Holds a frameless motor's stator and the rotor's rear bearing on one axis in a robot's wrist joint. 1,200 a year.

- Datum: the housing's seat face; depths run rearward. Ahead of it is a 70 mm bore, behind it one of 58. Eight M3 threads lie on a 64 mm circle, the first at 0°. Angles run anticlockwise seen from the front.
- Steel stator: 50 mm outside, 8 long, rear face at 12.5; windings 4 mm longer each way, up to 46.8 across. Peak torque 0.6 N m, running warm.
- Bearing 20 × 32 × 7, from 25.3 to 32.3, thrust 100 N both ways. Its retainer is 44 across and 2 thick, with a flat 20 from the axis that faces 294°, and M2.5 screws at radius 18.5, at 114°, 234° and 354°.
- Rear face at 34.5. M3 screws come at (±22.5, ±13), at radius 25 at 65° and 245°, and at (0, 25). An encoder support centres on a 58 mm outside.
- Motor leads leave rearward at 294°, radius 24.
- In front, a seal plate enters by 2 mm with a 50.94 mm step.

The air gap depends on stator and bearing sharing an axis, so one turned piece of 6061 holds both.

A press fit would be quick, but aluminium grows about 0.035 mm more than steel across 50 mm when 60 °C warmer, and the stator would loosen. The bore is therefore 50.12 mm, which leaves 0.06 all round for adhesive, and a ledge stops the stator at its depth.

A 3 mm flange bolts to the housing, and the 57.94 mm outside centres in the 58 bore and carries the encoder support behind. The wall round the stator is 3.9 mm.

The bearing seat is 6.85 mm deep for a 7 mm bearing. The retainer thus presses on the ring before it touches the can, and holds it against the shoulder in both directions. The floor is thick enough for M2.5 threads 4.5 deep. Seven M3 threads, 8 deep, open to the rear, beside a 7 mm hole for the leads.

CAD program (CadQuery, mm):

```python
"""Small motor can. Its z runs forward: the housing's seat face lies at z = 22.5, the can's rear face at z = -12."""

import cadquery as cq
from math import hypot, sqrt

SLIP = 0.06
PILOT = 0.02
BOND = 0.06
LEAD_IN, EDGE = 0.5, 0.3
CLEAR = {2: 2.4, 2.5: 2.9, 3: 3.4, 4: 4.5, 5: 5.5, 6: 6.6}

FLANGE_PLATE = 5.5
SEAL_PLATE = 3
CAN_FLANGE = 3
CAN_WALL = 4
CAN_FLOOR = 10.5
RETAINER_OD = 44
RETAINER_THICK = 2
RETAINER_SINK = 0.2
RETAINER_NIP = 0.15
RETAINER_SCREW_R = 18.5
RETAINER_THREAD = 4.5
BEARING_RELIEF = 29
STACK = 62  # motor can to cap panel
BRAKE_SCREW_ANGLE = 65
BRIDGE_SCREW_Y = 13
MOTOR_LEAD_ANGLE = 294
LEAD_HOLE = 7

# Rear bearing
bearing_od, bearing_width = 32, 7
bearing_seat = bearing_od + PILOT  # H7

# Hat-type strain wave set with its crossed roller bearing
gear_od, gear_length, gear_screws = 70, 23.5, 8
gear_bolt_r = gear_od / 2 - 3

# Frameless motor of 18 slots and 20 poles
motor_od, motor_stack, overhang, rim = 50, 8, 4, 1.6
room_r = motor_od / 2 - rim + 0.7

# Spring-applied disc brake
brake_r = 21
brake_bolt_r = brake_r + 4

band = 10
out = 66  # to the output's seam
cap = 74  # to the face of the cap's panel

gear_z = out - (band - 1.5) - FLANGE_PLATE
flex_z = gear_z - gear_length
seat_z = flex_z - SEAL_PLATE - CAN_FLANGE
stack_z = seat_z - 0.5 - overhang - motor_stack
back_z = STACK - cap
bearing_z = back_z + RETAINER_SINK + RETAINER_THICK
can_r = motor_od / 2 + CAN_WALL
lead_r = brake_r + 3


def chamfered(corners):
    """The points of an outline whose corners are (r, z) or (r, z, chamfer)."""
    points = []
    for k, (r, z, *size) in enumerate(corners):
        if not size:
            points.append((r, z))
            continue
        for other in (corners[k - 1], corners[(k + 1) % len(corners)]):
            share = size[0] / hypot(other[0] - r, other[1] - z)
            points.append((r + (other[0] - r) * share, z + (other[1] - z) * share))
    return points


stator, mouth, floor = motor_od / 2 + BOND, seat_z + CAN_FLANGE, back_z + CAN_FLOOR
outside, flange, recess = can_r - SLIP / 2, gear_od / 2 - 0.2, RETAINER_OD / 2 + 0.2
ledge, shoulder = bearing_z + RETAINER_NIP, bearing_z + bearing_width

motor_can_profile = [
    (recess, back_z),
    (outside, back_z, LEAD_IN),
    (outside, seat_z),
    (flange, seat_z, EDGE),
    (flange, mouth, EDGE),
    (motor_od / 2 + 0.5, mouth, LEAD_IN),
    (motor_od / 2 + 0.5, mouth - 3),
    (stator, mouth - 4),
    (stator, stack_z),
    (room_r, stack_z),
    (room_r, floor),
    (BEARING_RELIEF / 2, floor),
    (BEARING_RELIEF / 2, shoulder),
    (bearing_seat / 2, shoulder),
    (bearing_seat / 2, ledge, EDGE),
    (recess, ledge),
]

CAN_THREAD = 8

can = (
    cq.Workplane("XZ")
    .polyline(chamfered(motor_can_profile))
    .close()
    .revolve(360, (0, 0, 0), (0, 1, 0))
)

# Flange screws
case_holes = (
    cq.Workplane("XY", origin=(0, 0, seat_z))
    .polarArray(gear_bolt_r, 0, 360, gear_screws)
    .circle(CLEAR[3] / 2)
    .extrude(CAN_FLANGE)
)

# Threads in the rear face: bridge, brake and tie post
bridge_screw_x = sqrt((can_r - 3) ** 2 - BRIDGE_SCREW_Y ** 2)
bridge_threads = (
    cq.Workplane("XY", origin=(0, 0, back_z))
    .rarray(2 * bridge_screw_x, 2 * BRIDGE_SCREW_Y, 2, 2)
    .circle(3 / 2)
    .extrude(CAN_THREAD)
)
brake_threads = (
    cq.Workplane("XY", origin=(0, 0, back_z))
    .polarArray(brake_bolt_r, BRAKE_SCREW_ANGLE, 360, 2)
    .circle(3 / 2)
    .extrude(CAN_THREAD)
)
tie_post = (
    cq.Workplane("XY", origin=(0, brake_bolt_r, back_z))
    .circle(3 / 2)
    .extrude(CAN_THREAD)
)

# The retainer's flat leaves the hole for the motor's leads free.
retainer_threads = (
    cq.Workplane("XY", origin=(0, 0, ledge))
    .polarArray(RETAINER_SCREW_R, MOTOR_LEAD_ANGLE - 60, 360, 3)
    .circle(2.5 / 2)
    .extrude(RETAINER_THREAD)
)

lead_hole = (
    cq.Workplane("XY", origin=(0, 0, back_z))
    .polarArray(lead_r, MOTOR_LEAD_ANGLE, 360, 1)
    .circle(LEAD_HOLE / 2)
    .extrude(CAN_FLOOR + 3)
)

result = (
    can.cut(case_holes)
    .cut(bridge_threads)
    .cut(brake_threads)
    .cut(tie_post)
    .cut(retainer_threads)
    .cut(lead_hole)
)
```
